On an exercise bike the console's cord leaves the handlebar's slide rail at its front end. This part closes that end. Datum: the middle of the rail's underside.

1. The rail is a folded steel section with 3 mm walls. It is 50 mm wide with sides 14 mm high, then slopes at 45° to a 24 mm wide top at 27 mm. Outer corners have a 6 mm radius. The floor has an 11 mm slit.
2. The cord is 5 mm thick and comes out 9.5 mm above the datum. Its round plug, 8.5 mm across, must pass first.
3. The handlebar's carriage is pushed onto the rail over this end, with this part already in place.
4. Hands may brush against it.
5. The rail's bore varies by a few tenths of a millimetre.
6. 40,000 a year.

Soft TPE is kind to hands and cord, and it yields to the scatter of a folded rail.

The outside follows the rail's outline exactly and tapers by 1° over its 16 mm length, so the carriage slides over it without catching. The upper part of the nose is cut back at 45°.

A hollow shank, 7 mm deep, goes into the rail. Two barbed rings stand 0.5 mm proud of it and fold to suit the bore. This holds lightly: I expect about 5 N to pull the cap off, which is a weak point if the cord is tugged.

The cord's hole is about 9.9 mm at its inner end, so the 8.5 mm plug passes. Its centre is 10.5 mm above the rail's underside, which still leaves the cord free at its own height. The hole widens outward for draft. The body behind it is cored out, but only as wide as a core can be drawn through the shank: its walls are 4.6 mm thick against the shank's 1.5 mm, so they cool more slowly and may sink a little.

The part in FreeCAD (millimetres):

```python
"""Cord cap. Origin at the datum, in the plane of the rail's end: x across, y up, z out of the rail."""

import FreeCAD as App
import Part
from FreeCAD import Vector
from math import radians, tan

THICK = 3.04
LAND = 2.8
RAIL_W = 50
RAIL_SIDE = 14
RAIL_H = 27
RAIL_TOP = RAIL_W / 2 - (RAIL_H - RAIL_SIDE)


def house(out=0):
    """Corners of the rail's section, moved outward."""
    shift = out * tan(radians(22.5))
    half = [(RAIL_W / 2 + out, -out), (RAIL_W / 2 + out, RAIL_SIDE + shift), (RAIL_TOP + shift, RAIL_H + out)]
    return half + [(-x, y) for x, y in half[::-1]]


def rounded(centres, r, z):
    """Closed wire at height z: arcs of radius r about the centres, joined by tangent lines."""
    angles = (-90, 0, 45, 90, 135, 180, 270)
    arcs = [
        Part.makeCircle(r, Vector(x, y, z), Vector(0, 0, 1), start, end)
        for (x, y), start, end in zip(centres, angles, angles[1:])
    ]
    edges = []
    for arc, following in zip(arcs, arcs[1:] + arcs[:1]):
        p = arc.valueAt(arc.LastParameter)
        q = following.valueAt(following.FirstParameter)
        edges += [arc, Part.makeLine(p, q)]
    return Part.Wire(edges)


def slab(out, r, z0, z1, draft=0):
    """Extrudes the rail's section, moved outward and rounded, from z0 to z1, narrowing by the draft."""
    centres = house(out - r)
    r_end = r - abs(z1 - z0) * tan(radians(draft))
    return Part.makeLoft([rounded(centres, r, z0), rounded(centres, r_end, z1)], True, True)


def shank(out, r, depth):
    """Pressed into a bore below z = 0: a short land that grips, then draft."""
    land = slab(out + 0.04, r + 0.04, 0, -LAND)
    return land.fuse(slab(out + 0.04, r + 0.04, -LAND, -depth, 1))


def ribbed(out, r, depth):
    """A soft shank with two barbed rings, which take up the bore's scatter."""
    body = shank(out, r, depth)
    for z in (-1, -depth / 2 - 0.8):
        body = body.fuse(slab(out + 0.5, r + 0.5, z, z - 0.6))
        body = body.fuse(slab(out + 0.5, r + 0.5, z - 0.6, z - 2.4, 18))
    return body.removeSplitter()


RAIL_CAP, CAP_WALL, CORD_Z, CORD_HOLE = 16, THICK + 1.6, 9.5, 9.5


def rail_cap_body(wall):
    above = Part.makeBox(2 * RAIL_W, 2 * RAIL_W, RAIL_W, Vector(-RAIL_W, -RAIL_W, 0))
    above.Placement = App.Placement(Vector(0, RAIL_H - 1.4 * wall, 3), App.Rotation(Vector(1, 0, 0), -45))
    return slab(-wall, 2 * THICK - wall, 0, RAIL_CAP - wall, 1).cut(above)


def make_rail_cap():
    return (
        rail_cap_body(0)
        .fuse(ribbed(-THICK, THICK, 7))
        .cut(slab(-THICK - 1.4, 0.9, -7, 0.5, 1))
        .cut(rail_cap_body(CAP_WALL))
    )


cord_hole = Part.makeCone(
    CORD_HOLE / 2,
    CORD_HOLE / 2 + RAIL_CAP * tan(radians(1)),
    RAIL_CAP,
    Vector(0, CORD_Z + 1, 0),
)

result = make_rail_cap().cut(cord_hole).removeSplitter()
Part.show(result)
```
